As a motor's coils go in, something must close each slot towards the bore, keeping 98 wires of 0.56 mm from working out through a 2.2 mm opening and touching the iron or the rotor. The slot is already lined with 0.25 mm film that stands 3 mm out of the 56 mm core at both ends and is open on the bore side; inside the film the slot is 4.19 mm wide at 33 mm from the core's axis and its sides open outwards at 7.5° each, and the closed end may come no nearer to the core's axis than 33 mm. It goes in lengthwise together with the coils, is varnished with them, and 72,000 are used a year.

A flat strip would leave a gap at each edge where a wire could reach the iron. This closure is a cap instead: film folded to a round crown of 2.4 mm radius, with two legs that run 3 mm inside the liner. Any path from copper to iron then has to go round that lap.

The round crown touches both sides of the lined slot and bridges the 2.2 mm opening. It ends at 33 mm radius, inside the slot. The wires push the legs outwards against the liner, so the cap holds itself until the varnish sets.

Polyester film of 0.25 mm matches the liner's thickness and takes little of the copper's room. At 62 mm long, the cap covers the liner over its whole length, including both overhangs.

The part in CadQuery (millimetres):

```python
"""Slot wedge."""

import math
import cadquery as cq

CORE_L = 56
SLOTS, SLOT_IN, SLOT_OUT, SLOT_R = 24, 33, 42, 3.5
LINER_T, LINER_L, WEDGE_LAP, FLANK = 0.25, CORE_L + 6, 3, 180 / SLOTS  # the wedge is a cap of the same film, lapped inside the liner
FLANK_SIN = math.sin(math.radians(FLANK))
FLANK_COS = math.cos(math.radians(FLANK))
WEDGE_R = (SLOT_R - LINER_T - (SLOT_OUT - SLOT_IN) * FLANK_SIN) / (1 - FLANK_SIN)

ROUND_X = SLOT_IN + WEDGE_R
LAP_X = SLOT_IN + WEDGE_R * (1 - FLANK_SIN) + WEDGE_LAP


def lined_slot(inset=0):
    """Half-width at the lap's end, tangent point on the flank and nose of the round."""
    r = WEDGE_R - inset
    lap_y = (r + (LAP_X - ROUND_X) * FLANK_SIN) / FLANK_COS
    return lap_y, (ROUND_X - r * FLANK_SIN, r * FLANK_COS), (ROUND_X - r, 0)


outer_y, (outer_tx, outer_ty), outer_nose = lined_slot()
inner_y, (inner_tx, inner_ty), inner_nose = lined_slot(LINER_T)

wedge = (
    cq.Workplane("XY")
    .moveTo(LAP_X, outer_y)
    .lineTo(outer_tx, outer_ty)
    .threePointArc(outer_nose, (outer_tx, -outer_ty))
    .lineTo(LAP_X, -outer_y)
    .lineTo(LAP_X, -inner_y)
    .lineTo(inner_tx, -inner_ty)
    .threePointArc(inner_nose, (inner_tx, inner_ty))
    .lineTo(LAP_X, inner_y)
    .close()
    .extrude(LINER_L / 2, both=True)
)

result = wedge
```
